Line and neutral of a mains power supply each need protection on the board, so a year's build of 40,000 supplies takes 80,000 of these.

- Normal current up to 5 A, at up to 300 V AC.
- Must break a fault of 1,500 A without bursting.
- Board: two holes of 1.1 mm, 7.5 mm apart.
- A second one stands alongside, 8.4 mm away, square to the line of the holes. The two are at mains potential to each other, so their ends must not be able to touch.
- Height above the board: 34 mm.
- It is never changed in the field.

Breaking 1,500 A calls for a ceramic cartridge; the common 5 x 20 mm size does it and is bought with leads, rated 8 A slow and 300 V AC. The usual 250 V type must not be bought in its place, as the mains here can reach 300 V. A 20 mm body cannot lie between holes 7.5 mm apart, so it stands on end over one of them.

An insulating sleeve covers the cartridge and its end caps. With the sleeve it measures 5.8 mm across and 22 mm high, which leaves 2.6 mm to the second fuse. The upper lead leaves the top, crosses at 23 to 24 mm and comes back down to the other hole. It passes 4.2 mm from the sleeve. The whole part is 24 mm high, 10 mm under the limit.

Leads are 0.8 mm thick and reach 3 mm below the board's upper face. Since nobody changes the fuse in the field, it is soldered and needs no holder.

CAD program (FreeCAD, mm):

```python
"""Mains fuse. A 5 x 20 cartridge that stands in its sleeve; the upper lead is bent back down."""

import FreeCAD as App
import Part
from FreeCAD import Vector

LEAD = 3
d, pins = 0.8, [(0, 0), (7.5, 0)]  # diameter, and places from pin 1 on
pitch = pins[1][0]

leads = [Part.makeCylinder(d / 2, LEAD + 24, Vector(x, y, -LEAD)) for x, y in pins]
bridge = Part.makeBox(pitch + 2 * d, 2 * d, 1, Vector(-d, -d, 23))

fuse = Part.makeCylinder(2.9, 22).multiFuse(leads + [bridge]).removeSplitter()

result = fuse
Part.show(result)
```
